- Carries one motor at the end of a drone's arm. Two of these plates, above and below, clamp the arm between them.
- Datum: the motor's axis; x along the arm.
- Arm: an edge 10 mm wide lies on the inner face. It has two tabs, 4 mm long, 10 mm wide and 4.8 mm high, at x = ±13.
- Four posts, 5.2 mm across, stand at x = ±19, y = ±8.5. M3 x 10 screws enter them from outside and need 4.5 mm of thread.
- Motor on the outer face: four M3 threads at 45° to the arm, on a 16 or 19 mm circle. M3 x 6 button screws, with heads 1.65 mm high, may enter the motor by 3 mm.
- Motor leads drop into the arm from 24.2 mm inboard.
- Load: 20 N of thrust, away from the arm on the upper plate and toward it on the lower one, and 0.33 N m.
- 3,200 a year; low mass.

The hard part is that the motor screws sit partly under the arm. On the 19 mm circle they are 6.7 mm off the centre line, so their heads reach under the arm's edge at 5 mm.

- **Recess:** 2 mm deep, which sinks the 1.65 mm heads. It leaves 3 mm of plate, so M3 x 6 screws enter the motor by 3 mm.
- **Slots:** short and radial, so both motor circles fit one plate.
- **Wings:** the recess runs on toward the posts to save mass.
- **Thickness:** 5 mm elsewhere, which gives the tabs their full depth and the post screws 5 mm of thread.
- **Stress:** taken as a beam between the posts, 20 x 38 / 4 = 190 N mm. Across the middle, 16.6 mm wide and 3 mm thick, that gives 8 MPa, which is little for 7075-T6. The lower plate is pressed against the arm, which bears it over a shorter span, so it sees less.
- **Ends:** at 23.5 mm, clear of the leads.
- **Process:** routed from plate in one set-up from the recessed side. The plate is symmetrical, so one piece serves above and below.

The part in build123d (millimetres):

```python
"""Motor plate."""

from math import acos, sin, tan
from build123d import *

SIDES = (-1, 1)
M3_CLEAR = 3.2
TAB_PLAY = 0.1
SHEET_PLAY = 0.25
CORNER = 0.85
ARM_T = 5
TIP_TAB_R, TIP_TAB_L = 13, 4
PLATE_T = 5
BOX_X, BOX_Y, BOX_LOBE = 19, 8.5, 4.5
FOOT_PCD = (16, 19)  # the slots take both usual M3 motor feet
FOOT_SEAT_DEPTH, FOOT_SEAT_L = 2, 19.5  # one recess sinks the four heads under the arm's edge
WING_L, WING_W = 31, 4  # it runs on toward the posts, to lighten the plate


def pair(*points):
    """Each point and its twin across the centre line."""
    return [(s * x, y) for x, y in points for s in SIDES]


def quad(*points):
    """Each point in all four quarters."""
    return [(x, s * y) for x, y in pair(*points) for s in SIDES]


def outline(corners, radius=0):
    """A face through corners (x, y) or (x, y, own radius)."""
    stops = []
    for a, b, c in zip(corners[-1:] + corners[:-1], corners, corners[1:] + corners[:1]):
        at, r = Vector(b[:2]), b[2] if len(b) > 2 else radius
        back, on = (Vector(a[:2]) - at).normalized(), (Vector(c[:2]) - at).normalized()
        half = acos(back.dot(on)) / 2
        stops.append((at + back * r / tan(half), at + (back + on).normalized() * (r / sin(half) - r), at + on * r / tan(half)) if r else (at,))
    edges = []
    for here, there in zip(stops, stops[1:] + stops[:1]):
        if len(here) == 3:
            edges.append(Edge.make_three_point_arc(*here))
        edges.append(Edge.make_line(here[-1], there[0]))
    face = Face(Wire(edges))
    return face if face.normal_at().Z > 0 else -face


def whole(half):
    """The corners of a symmetric outline from those of its +x half."""
    return half + [(-p[0], *p[1:]) for p in half[::-1] if p[0]]


def mortise(length, width, along=TAB_PLAY, across=SHEET_PLAY):
    """A slot for a tab of that length on sheet of that width, with its corners relieved for the cutter."""
    length, width, inset = length + along, width + across, 1.3 * CORNER
    with BuildSketch() as slot:
        Rectangle(length, width)
        with GridLocations(length - inset, width - inset, 2, 2):
            Circle(CORNER)
    return slot.sketch


BOX_POSTS = quad((BOX_X, BOX_Y))
FOOT_ANGLES = (45, 135, 225, 315)

end, side = BOX_X + BOX_LOBE, BOX_Y + BOX_LOBE
quarter = [(end, 3.5, 2.5), (end, side, 4.4), (BOX_X - 2.5, side, 3), (BOX_X - 5, side - 1.2, 3)]
half = [(x, -y, r) for x, y, r in quarter[::-1]] + [(end - 5, 0, 3.5)] + quarter
with BuildPart() as plate:
    with BuildSketch():
        add(outline(whole(half)))
        Circle(3.5, mode=Mode.SUBTRACT)
        with Locations(pair((TIP_TAB_R, 0))):
            add(mortise(TIP_TAB_L, 2 * ARM_T), mode=Mode.SUBTRACT)
        with PolarLocations(sum(FOOT_PCD) / 4, 4, FOOT_ANGLES[0]):
            SlotCenterToCenter((FOOT_PCD[1] - FOOT_PCD[0]) / 2, M3_CLEAR, mode=Mode.SUBTRACT)
    extrude(amount=PLATE_T)
    with BuildSketch():
        Rectangle(FOOT_SEAT_L, 2 * BOX_Y)
        with GridLocations(0, 2 * BOX_Y, 1, 2):
            SlotOverall(WING_L, WING_W)
    extrude(amount=FOOT_SEAT_DEPTH, mode=Mode.SUBTRACT)
    with Locations(BOX_POSTS):
        Hole(M3_CLEAR / 2)

result = plate.part
```
